Please line the bore of the last gear in a hollow robot wrist. A 50 mm hose bundle runs through it and mustn't rub on steel.

The bore is 68 mm. Measured from the gear's tool-side end, the next liner begins 24.25 mm in; it is 65 mm inside and doesn't turn with the gear. A tool flange is screwed on at that same end and leaves a ring-shaped space there, 74 mm across and 1.6 mm deep. The flange's own bore is 68.4 mm.

The gear turns at up to 1.5 turns a second. Solvent may run down the hoses. One per robot, 200 robots a year.

PTFE slides against the hoses and ignores solvent, so the liner is turned from PTFE tube. Its bore is 65 mm, flush with the next liner, which leaves a wall of about 1.5 mm.

It is pressed into the gear with 0.08 mm of oversize on the diameter. PTFE creeps, though, and a press fit alone would loosen in time. A rim 73 mm across and 1.5 mm thick therefore lies in the space under the tool flange and can't leave it in either direction.

The sleeve reaches 24 mm into the bore and stops 0.25 mm short of the neighbour, so the two don't rub and a hose finds no bare steel between them. The whole piece is 25.5 mm long.

CAD program (OpenSCAD, mm):

```openscad
// Short liner. The gear's tool-side end lies at z = -69, and z points from there into the bore.

$fn = 192;

TIGHT = 0.01;
HOLLOW_R = 34;
LINER_T = 1.5;
NOSE_Z = -66;
LINER_LEG = 45;

// A collared sleeve with its outside corners broken.
module liner(collar, end, edge = 0.3) {
    bore = HOLLOW_R - LINER_T;
    fit = HOLLOW_R + 4 * TIGHT;
    rim = HOLLOW_R + 2.5;
    foot = collar - LINER_T;

    rotate_extrude()
        polygon([
            [bore, foot + edge], [bore + edge, foot],
            [rim - edge, foot], [rim, foot + edge],
            [rim, collar - edge], [rim - edge, collar],
            [fit, collar],
            [fit, end - edge], [fit - edge, end],
            [bore + edge, end], [bore, end - edge]
        ]);
}

liner(NOSE_Z - 3, -LINER_LEG);
```
